A 60 × 60 × 6 mm steel angle carries three insulator posts of an outdoor disconnector, at its middle and 247 mm to each side, and needs a stiffener against twist, 1,500 a year. The line can pull each post with 500 N, square to the angle and 293 mm above the lower edge of its upright leg; the twist must pass into two arms of 3.4 mm sheet, whose inner faces are 533.2 mm apart and which cover the leg's full 60 mm of height. Behind the leg's rear face, cranks swing to within 59 mm of it, and rain and condensation must not collect.

An open angle is weak in twist, and a closed section is a cheap cure: 40 × 40 × 3 mm tube in S235, sawn to 533.2 mm and welded along the angle and to both arms.

With its middle 33 mm above the leg's lower edge, the pull has a lever of 260 mm: 3 × 500 N × 0.26 m = 390 N·m, or 195 N·m into each arm. In the tube that is 195 N·m / (2 × 1,350 mm² × 3 mm) = 24 MPa.

Stiffness matters more, since the blades must find their contacts. The angle's torsion constant is 114 × 6³ / 3 = 8,200 mm⁴, and the tube's is about 156,000. On the angle alone the middle contact would move more than 6 mm; with the tube it moves less than 0.5 mm.

The 40 mm depth leaves 19 mm to the cranks. A 6 mm hole in the underside, 20 mm from each end, drains the tube.

The model, in build123d:

```python
"""Beam tube. Welded along the beam's back and to both arms, it takes the twist of the line's pull. Two holes drain it.
The tube lies along z, with y up; its origin is in its middle, 33 above the lower edge of the angle's upright leg."""

from build123d import *

ARM_T = 3.42
FRAME_Y = 270
BEAM_TUBE = (40, 3)

(across, wall), half = BEAM_TUBE, FRAME_Y - ARM_T
with BuildPart() as box:
    with BuildSketch():
        RectangleRounded(across, across, 2 * wall)
        RectangleRounded(across - 2 * wall, across - 2 * wall, wall, mode=Mode.SUBTRACT)
    extrude(amount=half, both=True)
    with Locations(*[Location((0, -across / 2, s * (half - across / 2)), (90, 0, 0)) for s in (-1, 1)]):
        Hole(3, wall + 1)

result = box.part
```
